Between a locking screw and the chromed pole of a height-adjustable lamp sits one loose piece that passes on the grip.

- The pole is 12 mm across. It runs in two fixed guides with 0.15 mm of play.
- The guides are 7.25 mm apart, and the piece lies between them in a 16 mm bore.
- An M6 screw with a flat 4.6 mm tip pushes on it radially, halfway between the guides. The thrust is 500 N in normal use and 1,250 N under a hard thumb.
- The screw backs off 0.5 mm to release. The pole must then slide and turn freely.
- The pole's chrome must not be scratched by gripping or by sliding.
- The pole is pushed through from above during assembly.
- 1,500 a year, dry indoor use.

A screw tip bearing on the pole would mark it, so the thrust is spread over a full ring. Brass is softer than the chrome and takes the wear. Over the 12 × 7 mm projected area, 500 N averages 6 MPa; the play in the bore makes the real contact narrower.

The bore is 12.15 mm, the same play as in the guides, so the ring hangs loose once the screw backs off. Its 15.2 mm outside leaves 0.4 mm all round in the housing, more than it needs to move across to the pole. At 7 mm long it has 0.25 mm of end float.

The upper end has 0.4 mm lead-ins inside and out, which guide the pole into the ring and the ring into its housing. The ring is turned and reamed from bar, then tumbled to take the sharpness off its edges. A hard thumb will dent the 1.5 mm wall a little under the tip, on the outside.

CAD program (CadQuery, mm):

```python
"""Clamp ring. Floats in the collar; the stud pushes it onto the pole, and the pole into the liners"""

import cadquery as cq

PLAY = 0.15  # of the pole in both its bearings
RING_D = 15.2
RING_L = 7
LEAD_IN = 0.4
POLE_D = 12
LINER_BORE = POLE_D + PLAY

result = (
    cq.Workplane("XY")
    .circle(RING_D / 2)
    .circle(LINER_BORE / 2)
    .extrude(RING_L)
    .faces(">Z")
    .edges()
    .chamfer(LEAD_IN)
)
```
